The hand control of a hoist hangs on a 14 mm cord, which enters the plastic case from above through a rubber boot. We need the piece that closes the top and presses the boot down, so that no splash gets in.

Take the cord's axis and the case's flat top as zero. The top is 57 wide and reaches 30 in front of the cord and 19 behind it; the case's seam crosses it 16 behind. Two posts, 7 across and 8 high, stand 19.5 to the left and right, with pilot holes for 3.5 x 25 tapping screws. The boot has a foot 29 across and 19 high, to be squeezed to 17, and above that a sleeve 25 across.

Users also want to hang the control up by a 3 mm line, in front or behind. It gets dropped, and is handled with oily gloves. 12,000 a year.

A tough moulding is called for, so it is PC-ABS with 3 mm walls.

- A skirt 57 wide runs from 30 in front to 25 behind. It covers the seam's upper end and carries drips past it.
- From the skirt the roof slopes up to a neck 30.8 across at its foot. Inside, its ceiling is 17 above the case, which squeezes the boot's foot by the 2 mm asked for. The hole above it is 25.4 at the bottom, with draft, and clears the sleeve.
- Two towers stand on the case's posts. They stop the cap there, so the screws cannot crush the boot further. The screw heads sit 26 up, and 25 - 18 = 7 mm of thread enters each post.
- Ears in front and behind have 3.5 eyes for the line. Draft leaves them 2.6 thick there. The eyes lie across the mould's pull and are drilled afterwards, which saves slides.

The model, in build123d:

```python
"""Pendant cap. Presses the boot onto the case; its ears have eyes to hang the pendant by.
Z counts from the top of the neck, so that the case's flat top lies at -26."""

from build123d import *

EDGE_R = 0.6
ROOM_R = 2.3
PENDANT_TOP = -26
PENDANT_HALF = 28.5
PENDANT_SEAM = 16
PENDANT_WALL = 3
PENDANT_DRAFT = 1
MOULD_R = 1.2
BOSS_R = 0.8
HOOD_DEPTH = 46
CAP_SCREWS, CAP_SKIRT, CAP_BACK, CAP_SHOULDER, NECK_D, NECK_H, TOWER_D = [(-19.5, 0), (19.5, 0)], 7, 25, 19, 31.5, 6, 10.5
EAR_REACH, EAR_T, EAR_EYE, EYE_D = 24.5, 3.4, (20, -4), 3.5
BOOT_D = 25
PILOT_BOSS_H = 8
ADD, CUT, KEEP = Mode.ADD, Mode.SUBTRACT, Mode.INTERSECT


def disc(d, *spots):
    with BuildSketch() as sketch:
        with Locations(*(spots or [(0, 0)])):
            Circle(d / 2)
    return sketch.sketch


def oblong(x0, x1, y0, y1, r=0):
    with BuildSketch() as sketch:
        with Locations(((x0 + x1) / 2, (y0 + y1) / 2)):
            Rectangle(abs(x1 - x0), abs(y1 - y0))
        if r:
            fillet(sketch.vertices(), r)
    return sketch.sketch


def rooms(whole, *walls, r=ROOM_R):
    """What the walls leave of a sketch, with rounded corners."""
    with BuildSketch() as left:
        add(whole)
        for wall in walls:
            add(wall, mode=CUT)
    rounded = []
    for face in left.faces():
        edges = face.outer_wire().order_edges()
        corners = [b @ 0 for a, b in zip([edges[-1], *edges], edges) if (a % 1).cross(b % 0).length > 0.01]
        rounded.append(face.fillet_2d(r, [face.vertices().sort_by_distance(corner)[0] for corner in corners]))
    return Sketch(rounded)


def prism(sketch, start, end, mode=ADD, draft=0, on=Plane.XY):
    """Extrudes a sketch from start to end; with draft it narrows on the way."""
    faces = [face if face.normal_at().Z > 0 else -face for face in sketch.faces()]
    body = extrude(faces, abs(end - start), taper=draft, mode=Mode.PRIVATE)
    if end < start:
        body = body.mirror(Plane.XY)
    add(body.moved(on.offset(start).location), mode=mode)


def blend(part, r, foot=0):
    """Rounds the corners that the last feature has made, but for those in the parting face."""
    fillet([edge for edge in part.edges(Select.NEW) if edge.center().Z > foot + 0.1], r)


def cap_roof(wall):
    """The cap has Z up and Y toward the front."""
    half, shoulder = PENDANT_HALF - wall, CAP_SHOULDER - wall / 2
    with BuildPart() as part:
        prism(oblong(-half, half, wall - CAP_BACK, HOOD_DEPTH - PENDANT_SEAM - wall, 6 - wall), PENDANT_TOP, PENDANT_TOP + CAP_SKIRT - wall / 4, draft=2)
        loft([part.faces().sort_by(Axis.Z)[-1], oblong(-shoulder, shoulder, -shoulder, shoulder, 12).face().moved(Pos(0, 0, -NECK_H - wall))])
        fillet(part.edges().filter_by(Plane.XY).filter_by_position(Axis.Z, PENDANT_TOP + 1, 0), MOULD_R if wall else 2)
    return part.part


def pendant_cap_moulding():
    post = PENDANT_TOP + PILOT_BOSS_H
    with BuildPart() as part:
        ears = oblong(-EAR_T / 2, EAR_T / 2, -EAR_REACH, EAR_REACH)
        prism(rooms(disc(NECK_D) + disc(TOWER_D, *CAP_SCREWS) + ears, r=BOSS_R), PENDANT_TOP, 0, draft=PENDANT_DRAFT)
        prism(oblong(-EAR_REACH, EAR_REACH, 2 * PENDANT_TOP, 0, 3.5), -PENDANT_HALF, PENDANT_HALF, KEEP, on=Plane.YZ)
        add(cap_roof(0))
        blend(part, EDGE_R, PENDANT_TOP)
        with BuildPart(mode=CUT) as room:
            add(cap_roof(PENDANT_WALL))
            prism(disc(TOWER_D - 2, *CAP_SCREWS), -NECK_H, post, CUT, PENDANT_DRAFT)  # down to the case's posts
            blend(room, EDGE_R, PENDANT_TOP)
        prism(disc(4.8, *CAP_SCREWS), post, 0, CUT, 0.6)
        prism(disc(BOOT_D + 0.4), -NECK_H - PENDANT_WALL, 0, CUT, PENDANT_DRAFT)
    return part.part


with BuildPart() as part:
    add(pendant_cap_moulding())
    prism(disc(EYE_D, *[(side * EAR_EYE[0], EAR_EYE[1]) for side in (-1, 1)]), -EAR_T / 2, EAR_T / 2, CUT, on=Plane.YZ)

result = part.part
```
